Two 5 mm cables leave the side of a motor under its plastic cover and have to run forward and out. This part guides them, closes the opening and keeps the cover's edge off them. Pulls on the cables are taken elsewhere.

Distances run back from the cover's open front edge. The cover's wall is 1.3 mm thick and has a slot, open at the front and closed at 84. At the closed end it is 16 mm wide outside and 18 inside, and it widens forward by 0.5° a side. The cover slides on over this part from behind.

The motor's cable outlet is a block 13 wide, from 66 to 80, standing 7 mm out of the cover's side. The cables run forward 6 mm apart, centres 4 mm outside that surface. A steel cable anchor ends at 33.2. Expect oily dust and 5 to 40 °C; 5,000 a year.

It has to grip cables, seal a slot and give a little, so it is rubber: NBR, which stands oil, compression-moulded.

The part is a strip 51.5 mm long and 18 wide, from 33.5 to 85, just behind the anchor. Its foot is a dovetail that fills the tapered slot, so the cover holds it without a fastener once slid on.

It stands 9 mm proud. Inside is a channel 14 mm wide under a 1.5 mm roof, which clears the outlet block and lets the cables turn forward. The front 8 mm is solid except for two bores at 6 mm pitch. They are 4.4 mm for the 5 mm cables, so the rubber closes round them against dust. A side core forms the bores. The outer edges are rounded by 1 mm.

The part in build123d (millimetres):

```python
"""Cable grommet."""

import math
from build123d import *

MOULD_DRAFT = 0.5


def rectangle(u0, u1, v0, v1, r=0):
    return [(u0, v0, r), (u1, v0, r), (u1, v1, r), (u0, v1, r)]


def slope(degrees):
    return math.tan(math.radians(degrees))


PLATE_W = 57.7
PAD_H = 0.65
HOOD_W = 60.6
HOOD_WALL = 1.3
GROMMET_X, GROMMET_H, GROMMET_PROUD = (-85, -33.5), 18, 9
GROMMET_WALL, GROMMET_GRIP, GRIP_D, DOVETAIL = 1.5, 8, 4.4, 1
ANCHOR_T = 2
ANCHOR_Y = PLATE_W / 2 + PAD_H
CABLE_D = 5
CABLE_PITCH = 6
CABLE_Y = ANCHOR_Y + ANCHOR_T + CABLE_D / 2


def outline(corners):
    with BuildSketch() as flat:
        with BuildLine():
            FilletPolyline(*[c[:2] for c in corners], radius=[c[2] for c in corners], close=True)
        make_face()
    return flat.face()


def disc(d, at=(0, 0)):
    with BuildSketch() as flat:
        with Locations(at):
            Circle(d / 2)
    return flat.face()


def prism(face, start, end, draft=0):
    """A section in y and z, drawn along x from start to end and narrowing by the draft."""
    face = Plane.YZ.offset(start) * face
    with BuildPart() as bar:
        extrude(face if end > start else -face, abs(end - start), taper=draft)
    return bar.part


def hood_slot():
    """The dovetailed slot in which the grommet slides, from the cover's outer side."""
    half = GROMMET_H / 2 - DOVETAIL
    with BuildPart() as slot:
        for x, wider in ((GROMMET_X[0] + DOVETAIL, 0), (0, -GROMMET_X[0] * slope(MOULD_DRAFT))):
            with BuildSketch(Plane.YZ.offset(x)):
                Polygon((0, -half - wider), (0, half + wider), (-HOOD_WALL, half + wider + DOVETAIL), (-HOOD_WALL, -half - wider - DOVETAIL), align=None)
        loft(ruled=True)
    return slot.part


def grommet_room():
    """The channel in which the cables run forward beside the motor."""
    half = GROMMET_H / 2 - 2
    with BuildPart() as room:
        add(prism(outline(rectangle(-HOOD_WALL, GROMMET_PROUD - GROMMET_WALL, -half, half)), GROMMET_X[0] + 2.5, GROMMET_X[1] - GROMMET_GRIP))
    return room.part


def grommet_bores():
    with BuildPart() as bores:
        for z in (-CABLE_PITCH / 2, CABLE_PITCH / 2):
            add(prism(disc(GRIP_D, (CABLE_Y - HOOD_W / 2 + 0.3, z)), GROMMET_X[1] - GROMMET_GRIP, GROMMET_X[1]))
    return bores.part


with BuildPart() as grommet:
    add(prism(outline(rectangle(0, GROMMET_PROUD, -GROMMET_H / 2, GROMMET_H / 2)), *GROMMET_X))
    fillet([e for e in grommet.edges() if e.center().Y > 1], 1)
    add(hood_slot())
    split(bisect_by=Plane.YZ.offset(GROMMET_X[1]), keep=Keep.BOTTOM)
    add(grommet_room(), mode=Mode.SUBTRACT)
    add(grommet_bores(), mode=Mode.SUBTRACT)

result = grommet.part
```
